A motor's rear bearing must be kept in its seat. The bearing is 42 mm across, and its outer ring ends flush with the face of the end plate round it. That face is z = 0, plus toward the winding.

The plate offers three M3 threads on a 51 mm circle, at 90°, 210° and 330°. The shaft is 33 mm across here and spins; the bearing's inner ring, about 34 mm across, spins with it. A 62 mm housing bore surrounds everything. The winding's lead, 5 mm thick, runs straight back through the plate at 150°, 27 mm from the axis. The winding begins at z = 7, and the screw heads, 1.65 mm high, should stay at least 3 mm away from it.

A spring presses the bearing into its seat with 100 N. The space is dry and warm. 800 a year.

Only the outer ring may be touched, so the opening is 38 mm. That covers 2 mm of the ring's edge all round and leaves 2 mm to the spinning inner ring and 2.5 mm to the shaft.

The body is a ring 48 mm across, which clears the winding's lead by 0.5 mm. Three lobes of 4 mm radius carry the screw holes and reach 29.5 mm from the axis, inside the housing's 31. Fillets of 2 mm join lobes and ring.

I use 2 mm sheet. With the screw heads it stands 3.65 mm high, which leaves 3.35 mm to the winding. The spring presses the bearing away from it, so it has little to carry.

The piece is flat with plain holes, so laser cutting S235 makes it complete. Zinc plating keeps rust away from the bearing.

The part in build123d (millimetres):

```python
"""Retainer 42."""

import math
from collections import namedtuple
from dataclasses import dataclass
from build123d import *

LEAD_IN, EDGE_BREAK = 0.5, 0.3
SLIP = 0.04
PITCH = {3: 0.5, 4: 0.7, 5: 0.8, 6: 1, 8: 1.25, 10: 1, 16: 1.5, 18: 1}
CLEAR = {3: 3.4, 4: 4.5, 5: 5.5, 6: 6.6}
DOWEL_FLOAT = 0.2  # each way along the radius, in a slot beside a close pilot
Holes = namedtuple("Holes", "face spots d depth kind through", defaults=("drill", False))  # kind: drill, tap, ream, sink
Seat = namedtuple("Seat", "face d rise fit cored", defaults=(False, 0))  # round, from its floor up; cored: the opening already there
Pocket = namedtuple("Pocket", "face outline rise")
DowelSlots = namedtuple("DowelSlots", "face spots d depth")  # right through, along the radius
Mouth = namedtuple("Mouth", "face d edge")  # a chamfer on a bore that was cut from the other side
Countersinks = namedtuple("Countersinks", "face spots d")  # they break the edges of holes that a hand meets
BackSinks = namedtuple("BackSinks", "face spots d depth")  # the same on the far mouths, cut through the holes
Z = Vector(0, 0, 1)


def circle_of(count, d, first=0):
    return [(d / 2 * math.cos(a), d / 2 * math.sin(a)) for a in (math.radians(first + 360 * k / count) for k in range(count))]


def toward(spot):
    return Rot(0, 0, math.degrees(math.atan2(spot[1], spot[0])))


def dowel_slot(d, spots):
    """The pilot centres the piece; the dowel bears on this slot's flanks, and only clocks it."""
    with BuildSketch() as outline:
        with Locations([Pos(*spot) * toward(spot) for spot in spots]):
            SlotCenterToCenter(2 * DOWEL_FLOAT, d + SLIP)
    return outline.face()


@dataclass(frozen=True)
class Motor:
    """Diameters of a hollow-shaft servomotor that is built into its joint."""
    case: float
    stator: float
    rotor: float
    journal: float
    bearing: float
    nose: float
    nose_seal: float
    bore: float
    tube: float
    tube_bore: float
    brake: float
    brake_circle: float
    encoder: float
    lead_hole: float
    waves: int
    bearing_name: str

    hub = property(lambda m: m.journal - 2)
    code = property(lambda m: m.journal - 4)
    middle = property(lambda m: m.journal + 3)
    pilot = property(lambda m: m.bearing - 4)  # centres brake and encoder on the rear bearing, within 0.05
    case_circle = property(lambda m: (m.case + m.stator) / 2)
    brake_screws = property(lambda m: circle_of(3, m.brake_circle))
    tail_screws = property(lambda m: circle_of(3, m.brake_circle, 60))
    retainer_screws = property(lambda m: circle_of(3, m.bearing + 9, 90))
    lead_way = property(lambda m: circle_of(1, m.brake_circle - 2, SOCKETS["motor"].angle))

    def socket(self, of):
        return Rot(0, 0, SOCKETS[of].angle) * Pos(self.brake_circle / 2, 0, 0)


Socket = namedtuple("Socket", "angle deep wide out")
SOCKETS = {"motor": Socket(150, 11, 11, 10), "brake": Socket(90, 6, 8, 6), "encoder": Socket(210, 7, 11, 6)}
SMALL = Motor(case=74, stator=62, rotor=42, journal=30, bearing=42, nose=26, nose_seal=34, bore=23.5, tube=22, tube_bore=20,
              brake=62, brake_circle=56, encoder=44, lead_hole=6, waves=4, bearing_name="6806")
SHEET = 2


def rod(plane, d, z0, z1, spot=(0, 0), d1=None):
    """A cylinder or cone along a plane's normal."""
    foot = Plane(plane.from_local_coords((*spot, z0)), plane.x_dir, plane.z_dir)
    return Solid.make_cone(d / 2, d1 / 2, z1 - z0, foot) if d1 is not None else Solid.make_cylinder(d / 2, z1 - z0, foot)


def prism(plane, outline, z0, z1):
    return Solid.extrude(plane.offset(z0) * outline, plane.z_dir * (z1 - z0))


def spun(plane, *runs):
    """A body of revolution about a plane's normal. Each run is a corner (r, z), or a list of them on a smooth curve."""
    edges, last = [], None
    for run in (*runs, runs[0]):
        points = [Vector(r, 0, z) for r, z in (run if isinstance(run, list) else [run])]
        if last is not None and (last - points[0]).length > 1e-6:
            edges.append(Edge.make_line(last, points[0]))
        if len(points) > 1:
            edges.append(Edge.make_three_point_arc(*points) if len(points) == 3 else Edge.make_spline(points))
        last = points[-1]
    return plane * Solid.revolve(Face(Wire(edges)), 360, Axis.Z)


def drilled_depth(holes):
    """How deep the drill's full diameter goes."""
    if holes.through:
        return holes.depth + (3.5 * PITCH[holes.d] if holes.kind == "tap" else 1.5 if holes.kind == "ream" else 0.5)
    return holes.depth + {"tap": 2 * PITCH.get(holes.d, 0), "ream": 0.6}.get(holes.kind, 0)


def drill_size(holes):
    return {"tap": holes.d - PITCH.get(holes.d, 0), "ream": holes.d - 0.2}.get(holes.kind, holes.d)


def machine(cuts):
    """Takes seats, pockets, facings and holes out of the piece that is being built."""
    for cut in cuts:
        if isinstance(cut, Holes):
            r, core, deep = cut.d / 2, drill_size(cut) / 2, drilled_depth(cut)
            full = cut.depth + (2 * PITCH[cut.d] if cut.through and cut.kind == "tap" else 0)
            step = [(r, -full), (core, -full)] if core < r else []
            point = 0 if cut.kind == "sink" else core * math.tan(math.radians(20))
            hole = spun(Plane.XY, (0, 0.2), (r, 0.2), *step, (core, -deep), (0, -deep - point))
            tools = [cut.face.location * Pos(*spot) * hole for spot in cut.spots]
        elif isinstance(cut, Seat) and cut.fit:
            r = cut.d / 2
            tools = [spun(cut.face, (0, 0), (r, 0), (r, cut.rise - LEAD_IN), (r + LEAD_IN, cut.rise), (0, cut.rise))]
        elif isinstance(cut, Mouth):
            tools = [rod(cut.face, cut.d - 1, -cut.edge - 0.5, 0, d1=cut.d + 2 * cut.edge)]
        elif isinstance(cut, DowelSlots):
            tools = [prism(cut.face, dowel_slot(cut.d, cut.spots), -cut.depth, 0)]
        elif isinstance(cut, Countersinks):
            tools = [rod(cut.face, cut.d - 1, -EDGE_BREAK - 0.5, 0, spot, cut.d + 2 * EDGE_BREAK) for spot in cut.spots]
        elif isinstance(cut, BackSinks):
            tools = [rod(cut.face.offset(-cut.depth), cut.d + 2 * EDGE_BREAK + 1, -0.5, EDGE_BREAK + 0.5, spot, cut.d - 1) for spot in cut.spots]
        elif isinstance(cut, Seat):
            tools = [rod(cut.face, cut.d, 0, cut.rise)]
        else:
            tools = [prism(cut.face, cut.outline if isinstance(cut, Pocket) else Face.make_rect(cut.length, cut.width), 0, cut.rise)]
        add(tools, mode=Mode.SUBTRACT)


Flat = namedtuple("Flat", "blank thick cuts", defaults=((),))


def retainer(m):
    with BuildSketch() as blank:
        Circle(m.bearing / 2 + 3)
        with Locations(m.retainer_screws):
            Circle(4)
        fillet([v for v in blank.vertices() if abs(math.hypot(v.X, v.Y) - m.bearing / 2 - 3) < 0.01 and abs(v.Y) > 1], 2)
        Circle(m.bearing / 2 - 2, mode=Mode.SUBTRACT)
        with Locations(m.retainer_screws):
            Circle(CLEAR[3] / 2, mode=Mode.SUBTRACT)
    return Flat(blank.face(), SHEET)


shape = retainer(SMALL)

with BuildPart() as piece:
    extrude(shape.blank, shape.thick, dir=Z)
    machine(shape.cuts)

result = piece.part
```
